Under a swivel joint, a steel spindle 50 mm across turns with the gripper. It needs a horizontal shelf for a brake caliper and a stop post. Positions are (x, y) from the spindle's axis.

- The caliper stands on two posts, each held from below by an M10 screw, at (-18, -99) and (18, -99).
- Its air cylinder is held by four M6 screws on a 38 mm square about (0, -59). Their 10.5 mm heads face the shelf and should be reachable with the caliper in place.
- The stop post is 22 mm across and stands at (-60, -76). It takes 750 N sideways, 140 mm above the shelf.
- The brake drags with about 480 N.
- A 20 mm hose bundle passes down on the +x side, about 60 mm out.
- Make 60 a year.

The stop post sets the thickness. Its push makes 750 N x 0.14 m = 105 N·m, which twists the plate between post and spindle. At 12 mm thick and at least 46 mm wide, the shear is at most about 55 MPa. S355 plate carries that and welds to both spindle and post.

The laser-cut outline wraps what it carries: a 40 mm radius round the spindle, a 23 mm radius round the post, and a straight front edge beyond the caliper's screws. On the hose side it ends at the 40 mm radius, to leave the bundle its way down.

Four 14 mm holes lie under the cylinder's screws. They pass the 10.5 mm heads, so the cylinder can be released from below. The two 11 mm holes for the caliper's posts are drilled after welding, so that weld pull does not shift the caliper.

The model, in CadQuery:

```python
"""Swivel shelf."""

import math
import cadquery as cq

WELD_GAP = 0.4  # on the diameter, where one piece is set into another for welding
CLEAR = {4: 4.5, 5: 5.5, 6: 6.6, 8: 9, 10: 11, 12: 13.5, 16: 18}
SWIVEL_SHAFT = 50
SWIVEL_DISC_D = 140
STOP_R = 97
STOP_TURN = 232
STOP_D = 22
SHELF_T = 12
GUIDE_COLLAR = 22


class Brake:
    """An ISO 21287 cylinder with 5 mm of stroke, its pad, and where its caliper's guide posts stand."""

    def __init__(self, tg, screw, pad_in, guide_x, guide_y):
        self.tg = tg
        self.screw = screw
        self.pad_in = pad_in
        self.guide_x = guide_x
        self.guide_y = guide_y


SWIVEL_BRAKE = Brake(tg=38, screw=6, pad_in=11, guide_x=40, guide_y=18)


def polar(r, degrees):
    return r * math.cos(math.radians(degrees)), r * math.sin(math.radians(degrees))


def belt(circles):
    """An outline drawn anticlockwise round (x, y, radius)."""
    normals = [math.degrees(math.atan2(b[1] - a[1], b[0] - a[0]) - math.acos((a[2] - b[2]) / math.dist(a[:2], b[:2])))
               for a, b in zip(circles, circles[1:] + circles[:1])]
    outline = cq.Workplane("XY")
    for i, (x, y, r) in enumerate(circles):
        into = normals[i - 1]
        sweep = (normals[i] - into) % 360
        a, mid, b = (
            (x + dx, y + dy) for dx, dy in (polar(r, into + sweep * k / 2) for k in range(3))
        )
        outline = outline.lineTo(*a) if i else outline.moveTo(*a)
        outline = outline.threePointArc(mid, b)
    return outline.close()


SWIVEL_PAD = SWIVEL_DISC_D / 2 - SWIVEL_BRAKE.pad_in


def jaw_back(brake):
    return brake.guide_x + GUIDE_COLLAR / 2 + 2


def make_swivel_shelf():
    front = -SWIVEL_PAD - jaw_back(SWIVEL_BRAKE) + 8
    stop = polar(STOP_R, STOP_TURN)
    shelf = belt([(0, 0, 40), (*stop, 23), (-34, front, 8), (34, front, 8)]).extrude(SHELF_T)
    shaft_hole = cq.Workplane("XY").circle((SWIVEL_SHAFT + WELD_GAP) / 2).extrude(SHELF_T)
    stop_hole = cq.Workplane("XY").moveTo(*stop).circle((STOP_D + WELD_GAP) / 2).extrude(SHELF_T)
    # Under the brake cylinder's screws
    head_room = (
        cq.Workplane("XY", origin=(0, -SWIVEL_PAD, 0))
        .rarray(SWIVEL_BRAKE.tg, SWIVEL_BRAKE.tg, 2, 2)
        .circle(SWIVEL_BRAKE.screw + 1)
        .extrude(SHELF_T)
    )
    guide_holes = (
        cq.Workplane("XY")
        .pushPoints([(s * SWIVEL_BRAKE.guide_y, -SWIVEL_PAD - SWIVEL_BRAKE.guide_x) for s in (1, -1)])
        .circle(CLEAR[10] / 2)
        .extrude(SHELF_T)
    )
    return shelf.cut(shaft_hole).cut(stop_hole).cut(head_room).cut(guide_holes)


result = make_swivel_shelf()
```
